The motor that turns a robot's tool drives it by a toothed belt. Design the plate that carries this motor and lets a fitter set the belt's tension, with 2 mm of movement either way.

Origin: the motor's axis at mid-travel, on the ledges where the plate lies; mm. The driven pulley lies toward +X.

- Motor, on top: flange 42 square, spigot 35 × 2.5, four holes for M3 on a 50 circle at 45°.
- Two ledges, one each side, from y = ±28.5 outward, with M4 threads at (−14, ±33.5) and (0, ±33.5).
- They lie in a pocket from x = −24.3 to 33.7 and y = ±40. Its front wall, 14 high, may be pushed against. Another motor's plate lies on that wall and reaches back over the pocket to x = 24 at its mid-travel, and to x = 22 at the rear end of its travel, so whatever stands there must stay under z = 14.

The belt runs below; its peak working pull, 454 N, draws the shaft toward +X. The place is dry, under a hood. Yearly need: 1,500.

The plate must slide, lock and be pushed back against the belt. Steel DC01, 3 mm thick, takes threads and bends, so one laser-cut blank does all of it; it is zinc plated.

Four slots, 4.5 mm wide with 4 mm of travel, lie over the ledges' threads. The plate is 78 mm wide and reaches from x = −22 to 28, so it stays inside the pocket at both ends of its travel. Fully forward, though, the motor itself reaches x = 23 and stands higher than 14 mm, so it would strike the other motor's plate if that were at its rear end: set that plate to mid-travel before moving this one fully forward. A 35.3 mm hole centres the motor's spigot, and four M3 threads hold its flange.

Two tabs, 11 wide, are bent up at the front. Each has an M3 thread at z = 9.5 for a bolt that pushes on the pocket's wall and so draws the motor away from the driven pulley. With the plate drawn back its full 2 mm, that wall is 10.7 mm from the tab's inner face. A 10 mm bolt would push the plate back only 1.3 mm, so the bolts are M3 × 16. If the bolts alone held that pull, each tab would bend under 227 N × 8 mm; over 11 × 3 mm that is 110 MPa, below the steel's yield. Once set, the M4 screws clamp the plate.

CAD program (OpenSCAD, mm):

```openscad
// Roll motor plate.

$fn = 96;

clear_4 = 4.5;

motor_pilot = 35;
motor_pcd = 50;
motor_screw = 3;

plate_travel = 4;
tab_w = 11;

plate_t = 3;
plate_tab = 13.5;
plate_bolt_z = 9.5;
plate_back = 22;
plate_front = 22;
plate_half = 39;
plate_slots = [-14, 0];
plate_slot_y = 33.5;
corner_r = 4;

eps = 0.01;

tab_ys = [for (side = [-1, 1]) side * (plate_half - tab_w / 2)];

function arc(c, r, from, to, steps = 24) =
    [for (k = [0:steps]) let (a = from + k * (to - from) / steps)
        c + r * [cos(a), sin(a)]];

module bore(d, z0, z1) {
    translate([0, 0, z0 - eps])
        cylinder(d = d, h = z1 - z0 + 2 * eps);
}

// A leg folded up, with an inner radius of t, from a sheet whose flat ends at x = 0.
// The flat runs on by t into the sheet.
module bent_leg(width, height, t) {
    rotate([90, 0, 0])
        linear_extrude(width, center = true)
            polygon(concat(
                [[-t, 0]],
                arc([0, 2 * t], 2 * t, -90, 0),
                [[2 * t, height], [t, height]],
                arc([0, 2 * t], t, 0, -90),
                [[-t, t]]
            ));
}

module slot(travel, d) {
    hull()
        for (side = [-1, 1])
            translate([side * travel / 2, 0])
                circle(d = d);
}

module plate_outline() {
    difference() {
        hull() {
            for (side = [-1, 1])
                translate([-plate_back + corner_r, side * (plate_half - corner_r)])
                    circle(corner_r);
            translate([0, -plate_half])
                square([plate_front, 2 * plate_half]);
        }
        circle(motor_pilot / 2 + 0.15);
        for (x = plate_slots, side = [-1, 1])
            translate([x, side * plate_slot_y])
                slot(plate_travel, clear_4);
    }
}

difference() {
    union() {
        linear_extrude(plate_t)
            plate_outline();
        for (y = tab_ys)  // for the tension bolts
            translate([plate_front, y, 0])
                bent_leg(tab_w, plate_tab, plate_t);
    }
    for (y = tab_ys)
        translate([plate_front + plate_t, y, plate_bolt_z])
            rotate([0, -90, 0])
                bore(motor_screw, -plate_t, 0);
    for (a = [45:90:315])
        rotate([0, 0, a])
            translate([motor_pcd / 2, 0, 0])
                bore(motor_screw, 0, plate_t);
}
```
